- Job: a level platform on top of a small drone, holding a satellite antenna up to 55 mm across and 100 g in clear view of the sky.
- The antenna is held by a strap 20 to 25 mm wide, or by cable ties. Both must be possible.
- Datum: the platform's centre, x across and y fore and aft.
- Below it stand four round posts, 5 mm in diameter and tapped M3, at x = ±15, y = ±69.5 mm.
- Load: a 2 g jolt, 2 N at the centre. Sag under 0.5 mm.
- Outdoors, -10 to 45 °C, damp. Every gram counts.
- 3,000 a year.

The posts are 139 mm apart, so this is a light plate that needs stiffness for little mass. I rout it from 1.5 mm carbon-epoxy sheet, which the shop lists under phenolic laminate. Routing needs no tool, and inside corners of 1.2 mm suit a small cutter.

The plate is 80 x 150 mm, narrowing toward the posts, where there is nothing to carry. Two strap slots, 3.4 x 42 mm, leave 64.6 mm between them for the 55 mm antenna. Six slots of 9 x 3 mm take ties. Four triangular windows save mass.

Across the middle, 55 mm of material remains beside the slots. With that width all along and 45 GPa, 2 N sags it by 2 × 139³ / (48 × 45,000 × 15.5) = 0.16 mm. The post holes are 3.2 mm, a close fit on M3.

The model, in CadQuery:

```python
"""Antenna deck."""

import cadquery as cq

PLATE = 1.5  # the sheet's thickness
CORNER_R = 1.2  # inside corners of routed plates
M3_CLOSE = 3.2
HUB_RIM_R = 5
DECK_RIM = ((40, 21), (25, 69), (15, 75))
DECK_POST = (15, 69.5)
DECK_TRIANGLE = ((16, 26), (25, 38), (17.5, 52))
STRAP_SLOT_X, STRAP_SLOT_W = 34, 3.4
DECK_STRAP_L = 42
TIE_SLOT = (9, 3)
DECK_TIES = ((23, 0), (20, 17), (20, -17))


def corners(x, y):
    return [(x, y), (-x, y), (-x, -y), (x, -y)]


def all_round(quarter):
    """A closed outline from its first quarter, given from the x axis to the y axis."""
    half = [*quarter, *((-x, y) for x, y in reversed(quarter) if x)]
    return half + [(-x, -y) for x, y in half if y]


def window(points, radius=CORNER_R):
    return cq.Workplane("XY").polyline(points).close().extrude(PLATE).edges("|Z").fillet(radius)


def slots(points, length, width):
    return (
        cq.Workplane("XY")
        .pushPoints(points)
        .rect(length, width)
        .extrude(PLATE)
        .edges("|Z")
        .fillet(CORNER_R)
    )


triangles = window(DECK_TRIANGLE).mirror("YZ", union=True).mirror("XZ", union=True)
straps = slots([(STRAP_SLOT_X, 0), (-STRAP_SLOT_X, 0)], STRAP_SLOT_W, DECK_STRAP_L)
ties = slots([(way * x, y) for x, y in DECK_TIES for way in (1, -1)], *TIE_SLOT)

result = (
    window(all_round(DECK_RIM), HUB_RIM_R)
    .cut(triangles)
    .cut(straps)
    .cut(ties)
    .faces(">Z")
    .workplane(origin=(0, 0, PLATE))
    .pushPoints(corners(*DECK_POST))
    .hole(M3_CLOSE)
)
```
